Design the cross member that joins two lift arms at a pivot axis and holds a pivot pin in each end. All positions run outward from its middle, the same on both sides. The arms have 40 mm bores and stand from 86 to 126 mm. The neighbouring frame's bush begins at 129.5 mm and turns against this assembly. A pin of 24.92 mm diameter comes in from each side and ends at 63 mm. An 8 mm cross pin through its centre at 73 mm stops it turning or creeping out. The worst axis puts 14.5 kN on each pin at 154 mm, across the axis. Pins are pulled for service. Three per trolley, so 900 a year.

Two short bosses could hold the pins, but a single tube through both arms ties the frame together and keeps the two pins on one axis. It is turned from S355 tube and welded into the arms. Its 25 mm bore is reamed after welding, in line from end to end, because weld heat would pull a finished bore out of true.

The tube is 258 mm long, so it stands 3 mm out of each arm for the weld and stops 0.5 mm short of the bush. An outside diameter of 39.8 mm slips into the 40 mm arm bores and leaves a 7.4 mm wall. Each pin is held over 66 mm. With 14.5 kN acting 58 mm from the middle of that length, the bore's edge pressure is about 55 MPa, low for this steel. Two 8 mm cross holes, 73 mm from the middle, go through both walls, so the locking pins can be driven right out. All ends have 0.5 mm chamfers.

The model, in OpenSCAD:

```openscad
// Knee tube. One end lies at z = 0, and the middle, from which the brief measures, at z = 129.

$fn = 96;

OUTER_X = 154;
PIN_D = 25;
BOSS_HOLE = 40;
BOSS_D = 39.8;
BOSS_L = 46;
BUSH_FLANGE = 1.5;
INNER_BOSS = [63, OUTER_X - BOSS_L / 2 - BUSH_FLANGE - 0.5];
CROSS_PIN_X = 73;
CROSS_PIN_D = 8;

// A turned ring from z = 0 up, with all four edges chamfered.
module sleeve(outside, bore, length, edge = 0.5) {
    ro = outside / 2;
    ri = bore / 2;
    rotate_extrude()
        polygon([
            [ri + edge, 0], [ro - edge, 0], [ro, edge], [ro, length - edge],
            [ro - edge, length], [ri + edge, length], [ri, length - edge], [ri, edge]
        ]);
}

difference() {
    sleeve(BOSS_D, PIN_D, 2 * INNER_BOSS[1]);
    for (z = [-CROSS_PIN_X, CROSS_PIN_X])
        translate([-BOSS_HOLE / 2, 0, INNER_BOSS[1] + z])
            rotate([0, 90, 0])
                cylinder(d = CROSS_PIN_D, h = BOSS_HOLE);
}
```
